The last turning part of a palletizing robot takes the tool. Measure from the tool axis, and angles anticlockwise from the tool's pin, seen from above.

Above, it joins a reducer's output face, 150 mm across, with a seal ring of 132 mm bore. Nine M10 screws come down through it on a 96 mm circle: at 60°, 180° and 300°, and 21° to each side of these. An 8 mm oil port opens 58 mm from the axis at 105°, and the oil must be drained here. A 30 mm stem passes through the middle and has to turn with the part; its O-ring holds the oil back in the bore, 3.5 mm below the reducer's face. For zeroing, a 6 mm gauge pin enters the rim at 270°, 7 mm below the reducer's face.

Below, tools to ISO 9409-1-125 fit: 160 mm outside, an 80 mm recess, and eleven M10 and a 10 mm pin on a 125 mm circle.

It carries 180 kg and up to 1,900 N m of turning torque. We need 1,000 a year.

The tool pattern fixes the face, so the freedom lies in the thickness and in what passes through it. Threads come in from both sides, and radial ways cross between them. With 25 mm, the tool's threads can be 15 mm deep, 1.5 diameters, and end blind with about 3 mm of metal left, so no oil leaks past them.

The torque puts 1,900 / (9 × 0.048) = 4.4 kN on each reducer screw, carried by friction. That asks for high preload in short threads, hence 42CrMo4. The part is round and is turned from bar, then drilled.

A rim 3 mm high centres it on the reducer's 150 mm face. The drain runs from the oil port to an M10 × 1 plug in the rim, at the lowest point of the gear case. At 15° a second radial hole takes a set screw that drives the stem. Both ways pass between the tool's screws, which stand 30° apart. The gauge hole is reamed 9 mm deep.

The model, in FreeCAD:

```python
"""Tool flange."""

import FreeCAD as App
import Part
from FreeCAD import Vector

LEAD = 1  # lead-in of bores and shaft ends
SLIP = 0.06
PITCH = {8: 1.25, 10: 1.5}
CLEAR = {8: 9}


def pos(x, y, z):
    return App.Placement(Vector(x, y, z), App.Rotation())


def rot(axis, angle):
    return App.Placement(Vector(0, 0, 0), App.Rotation(axis, angle))


X, Y, Z = Vector(1, 0, 0), Vector(0, 1, 0), Vector(0, 0, 1)
FLIP = rot(X, 180)
UPRIGHT = rot(X, 90)  # turns a hole's mouth toward -y


def ring_of(d, angles, z=0):
    """Places on a circle: at the angles given, or so many evenly."""
    angles = [360 * k / angles for k in range(angles)] if isinstance(angles, int) else angles
    return [rot(Z, a) * pos(d / 2, 0, z) for a in angles]


def spun(*corners):
    """A solid of revolution about z through corners (r, z)."""
    points = [Vector(r, 0, z) for r, z in corners]
    half = Part.Face(Part.makePolygon(points + points[:1]))
    return half.revolve(Vector(0, 0, 0), Z, 360)


def tapped(places, m, thread, pitch=0):
    pitch = pitch or PITCH[m]
    r, depth = round(m - pitch + 0.01, 1) / 2, thread + 3 * pitch
    tool = spun((0, -depth - 0.6 * r), (r, -depth), (r, -thread), (m / 2, -thread), (m / 2, 2), (0, 2))
    return [tool.transformed(p.toMatrix()) for p in places]


def drilled(places, d, depth):
    r = d / 2
    tool = spun((0, -depth - 0.6 * r), (r, -depth), (r, 2), (0, 2))
    return [tool.transformed(p.toMatrix()) for p in places]


WRIST_CARRIER_D = 150
WRIST_BOLT_CIRCLE, WRIST_BOLT_SPREAD = 96, (-21, 0, 21)
WRIST_PORT_R, WRIST_PORT_D, WRIST_PORT_DEPTH = 58, 8, 12
WRIST_PORT = rot(Z, 105) * pos(WRIST_PORT_R, 0, 0)
POSTS = (60, 180, 300)


def carrier_bolts(z=0):
    return ring_of(WRIST_BOLT_CIRCLE, [post + a for post in POSTS for a in WRIST_BOLT_SPREAD], z)


SMALL_PLUG = (10, 8, 1)


def plugged_way(place, depth, d=8, plug=SMALL_PLUG):
    """A way for grease or oil, with the thread of its taper plug."""
    m, length, pitch = plug
    return tapped([place], m, length + 4 * pitch, pitch) + drilled([place], d, depth)


TOOL_GAUGE_D = 6
TOOL_FLANGE_T = 25
UNION_SEAL_D = 30
TOOL_CIRCLE, TOOL_FLANGE_D, TOOL_RECESS = 125, 160, (80, 8)  # ISO 9409-1-125, M10: outside h8, recess H7, one pin hole 10 H7
TOOL_DOWEL, *TOOL_SCREWS = ring_of(TOOL_CIRCLE, 12)
DOWEL_D = 10
STEM_SCREW = rot(Z, 15) * pos(TOOL_FLANGE_D / 2, 0, 14.5) * rot(Y, 90)  # it turns the rotary union's stem
WRIST_DRAIN_L = TOOL_FLANGE_D / 2 - WRIST_PORT_R
WRIST_DRAIN = WRIST_PORT * pos(WRIST_DRAIN_L, 0, TOOL_FLANGE_T - WRIST_PORT_DEPTH) * rot(Y, 90)  # the wrist's lowest point

outer, top = TOOL_FLANGE_D / 2, TOOL_FLANGE_T + 3
recess, recess_z = TOOL_RECESS[0] / 2, TOOL_RECESS[1]
bore = (UNION_SEAL_D + SLIP) / 2
carrier = WRIST_CARRIER_D / 2

part = spun(
    (outer - LEAD, 0),
    (outer, LEAD),
    (outer, top - LEAD),
    (outer - LEAD, top),
    (carrier + LEAD, top),
    (carrier, top - LEAD),
    (carrier, TOOL_FLANGE_T),
    (bore + LEAD, TOOL_FLANGE_T),
    (bore, TOOL_FLANGE_T - LEAD),
    (bore, recess_z + LEAD),
    (bore + LEAD, recess_z),
    (recess, recess_z),
    (recess, LEAD),
    (recess + LEAD, 0),
)

holes = [
    *tapped([FLIP * p for p in TOOL_SCREWS], 10, 15),
    *drilled([FLIP * TOOL_DOWEL], DOWEL_D, 12),
    *tapped(carrier_bolts(TOOL_FLANGE_T), 10, 16),
    *drilled([pos(0, 0, TOOL_FLANGE_T) * WRIST_PORT], WRIST_PORT_D, WRIST_PORT_DEPTH + 2),
    *plugged_way(WRIST_DRAIN, WRIST_DRAIN_L),
    *drilled([STEM_SCREW], CLEAR[8], 48),
    *tapped([STEM_SCREW], 8, 68),
    *drilled([pos(0, -TOOL_FLANGE_D / 2, 18) * UPRIGHT], TOOL_GAUGE_D, 9),
]
for hole in holes:
    part = part.cut(hole)

result = part.removeSplitter()
Part.show(result)
```
